At the head of a model yacht's mast, an arm pointing aft must hold the backstay clear of the mainsail and carry the sail's halyard. Heights are above the sheer and distances aft of the mast's axis: a plug in the masthead offers a 2.6 mm vertical bore from 1,077 to 1,089.5 mm, nothing may rise above 1,100, the sail's upper corner is 14 mm aft at 1,045, and its edge passes 242 mm aft at 230. The 0.4 mm backstay ends on deck 333 mm aft and pulls with up to 11 N; the 0.5 mm halyard hangs 10 mm aft. It meets rain and salt spray, and 60 are needed a year.

A backstay from the bare masthead would pass within 2 mm of the sail's upper corner. Taken from 65 mm aft, it clears the sail's edge by about 35 mm or more all the way down.

One piece of hard stainless wire does this with a single bend. At 2.5 mm it fills the plug's bore. The stay bends it by 11 x 65 = 715 N mm, or 715 / 1.53 = 470 MPa, which spring wire takes, and the tip sags about 3 mm. The arm rises by 2 degrees against that sag, and its top stays at 1,099 mm.

The holes are placed by the bending. The halyard's 1 mm hole runs across the boat, through the middle of the wire where the stress is least, and two diameters clear of the 5 mm bend. The backstay's 0.8 mm hole is vertical, 3 mm from the end, where there is no bending left. Tumbling smooths their edges for the lines, and the wire is blackened.

The part in CadQuery (millimetres):

```python
"""Crane. x runs aft from the mast's axis and z up; the origin lies 1,095.5 mm above the sheer."""

from math import cos, radians, sin, tan
import cadquery as cq

CRANE_D, CRANE_L, CRANE_BEND, CRANE_RISE, CRANE_LEG, CRANE_HOLE = 2.5, 63, 5, 2, 14, (0.8, 3)
HALYARD_HOLE, HALYARD_X = 1, 10  # across the crane, two diameters clear of its bend

CRANE_REACH = CRANE_L + CRANE_BEND


def along_crane(run):
    return run * cos(radians(CRANE_RISE)), 0, run * sin(radians(CRANE_RISE))


# Round wire along a path in the xz plane, bent at its corner
x, _, z = along_crane(CRANE_REACH)
tangent = CRANE_BEND * tan(radians(90 - CRANE_RISE) / 2)  # from the corner to either end of the bend
bend_x, _, bend_z = along_crane(tangent)
path = (
    cq.Workplane("XZ")
    .moveTo(0, -CRANE_LEG - CRANE_BEND)
    .lineTo(0, -tangent)
    .tangentArcPoint((bend_x, bend_z), relative=False)
    .lineTo(x, z)
)
crane = cq.Workplane("XY", origin=(0, 0, -CRANE_LEG - CRANE_BEND)).circle(CRANE_D / 2).sweep(path)

backstay_hole = (  # for the backstay
    cq.Workplane("XY", origin=along_crane(CRANE_REACH - CRANE_HOLE[1]))
    .transformed(rotate=(0, -CRANE_RISE, 0))
    .circle(CRANE_HOLE[0] / 2)
    .extrude(CRANE_D, both=True)
)
halyard_hole = (
    cq.Workplane("XZ", origin=along_crane(HALYARD_X))
    .circle(HALYARD_HOLE / 2)
    .extrude(CRANE_D, both=True)
)

result = crane.cut(backstay_hole).cut(halyard_hole)
```
